Closes the back of a glazing machine's cabinet; 60 a year. Seen from behind, x runs right from the middle and z up from the feet.

- Base frame: 1068 mm wide, from z 72 to the table's underside at z 430. It is welded, so its M5 threads can be off by 0.5 mm: x ±169 and ±507 at z 92 and 420, and x ±507 at z 256.
- Drip tray: 600 wide, 20 high, on a floor at z 113, middle at x 100. It is pulled out through this panel by hand.
- Mains gland M16 at (-440, 150).
- Earth wire, on an M4 stud welded to the panel's inside at (-470, 250).
- Air fitting M14 at (-410, 215).
- Air regulator, 0.4 kg, two M4 screws at (-314, 247) and (-266, 247).
- Power supplies and motor drivers behind the left half need air.
- Wiped wet daily.

This is a flat cover with many openings, so one laser-cut blank of 1.2 mm stainless 304 does it, with no folds. It measures 1070 x 358 mm and covers the frame with 1 mm over at each side.

The ten fixing holes are 6.6 mm for M5. That gives 0.8 mm of float all round, more than the frame's 0.5 mm error.

The drip tray's slot is 606 x 24 mm, from z 112. It leaves 3 mm at each side and just under 3 mm above the tray. An 80 mm wide notch rises 20 mm above the slot, so fingers can get hold of the tray's edge.

For cooling there are two fields of five slots, each 100 x 4 mm. One is high on the left, behind the electrics, and the other is lower on the right, so air can cross the cabinet. Gland and air fitting get 16.4 and 14.4 mm holes, and the regulator two of 4.5 mm. The earth stud needs no hole: it is welded to the blank after cutting, and the program leaves it out. The panel must not be fitted without it, since the mains cord passes through the sheet.

The part in build123d (millimetres):

```python
"""Rear panel."""

from build123d import *

CLEAR = {3: 3.4, 4: 4.5, 5: 5.5, 6: 6.6, 8: 9.0}
FLOAT_HOLE = 6.6  # for M5, where sheet meets the welded frame
DECK_T = 10
DECK_Z = 440
UNDER_Z = DECK_Z - DECK_T
CABINET_W, BASE_Z, SKIN = 1070, 72, 1.2
CABINET_H = UNDER_Z - BASE_Z
FRAME_W = 1068
TUBE = 40
LOW_RAIL_Z = BASE_Z + TUBE / 2
FLOOR_Z = BASE_Z + TUBE
EDGE_SCREW, TOP_SCREW_Z, MID_SCREW_Z = 27, 420, 256
FRONT_SCREW_X = [(FRAME_W / 2 - EDGE_SCREW) * k / 3 for k in (-3, -1, 1, 3)]
DRIP_W = 600
DRIP_H = 20
DRIP_AT = (-100, 444)
DRIP_SLOT, DRIP_NOTCH = (DRIP_W + 6, DRIP_H + 4), (80, 20)  # it is drawn out through the rear panel
GLAND_AT, GLAND_HOLE, INLET_AT, INLET_HOLE = (440, 150), 16.4, (410, 215), 14.4
AIR_SET_AT = (290, INLET_AT[1])
AIR_SET_HOLES = (48, 32)
VENT_L, VENT_W, VENT_PITCH, VENT_ROWS, VENT_AT = 100, 4, 12, 5, [(390, 340), (-390, 220)]


def grid(xs, ys):
    return [(x, y) for x in xs for y in ys]


def pair(middle, apart):
    return middle - apart / 2, middle + apart / 2


FRONT_SCREWS = grid(FRONT_SCREW_X, (LOW_RAIL_Z, TOP_SCREW_Z)) + grid(FRONT_SCREW_X[::3], [MID_SCREW_Z])
AIR_SET_SCREWS = grid(pair(0, AIR_SET_HOLES[0]), [AIR_SET_HOLES[1]])


def panel_face(width, screws):
    """A cabinet panel, with y as the height above the floor."""
    with BuildSketch() as face:
        with Locations((0, BASE_Z + CABINET_H / 2)):
            RectangleRounded(width, CABINET_H, 1)
        with Locations(*screws):
            Circle(FLOAT_HOLE / 2, mode=Mode.SUBTRACT)
    return face.sketch


with BuildPart() as panel:  # seen from behind, so x is reversed
    extrude(panel_face(CABINET_W, FRONT_SCREWS), SKIN)
    with BuildSketch():
        for (x, z), d in ((GLAND_AT, GLAND_HOLE), (INLET_AT, INLET_HOLE)):
            with Locations((-x, z)):
                Circle(d / 2)
        with Locations(*[(-x, z) for x, z in VENT_AT]), GridLocations(0, VENT_PITCH, 1, VENT_ROWS):
            SlotOverall(VENT_L, VENT_W)
        with Locations((-AIR_SET_AT[0], AIR_SET_AT[1])), Locations(*AIR_SET_SCREWS):
            Circle(CLEAR[4] / 2)
        with Locations((-DRIP_AT[0], FLOOR_Z)):
            RectangleRounded(*DRIP_SLOT, 1, align=(Align.CENTER, Align.MIN))
            RectangleRounded(DRIP_NOTCH[0], DRIP_SLOT[1] + DRIP_NOTCH[1], 10, align=(Align.CENTER, Align.MIN))
    extrude(amount=SKIN, mode=Mode.SUBTRACT)

result = panel.part
```
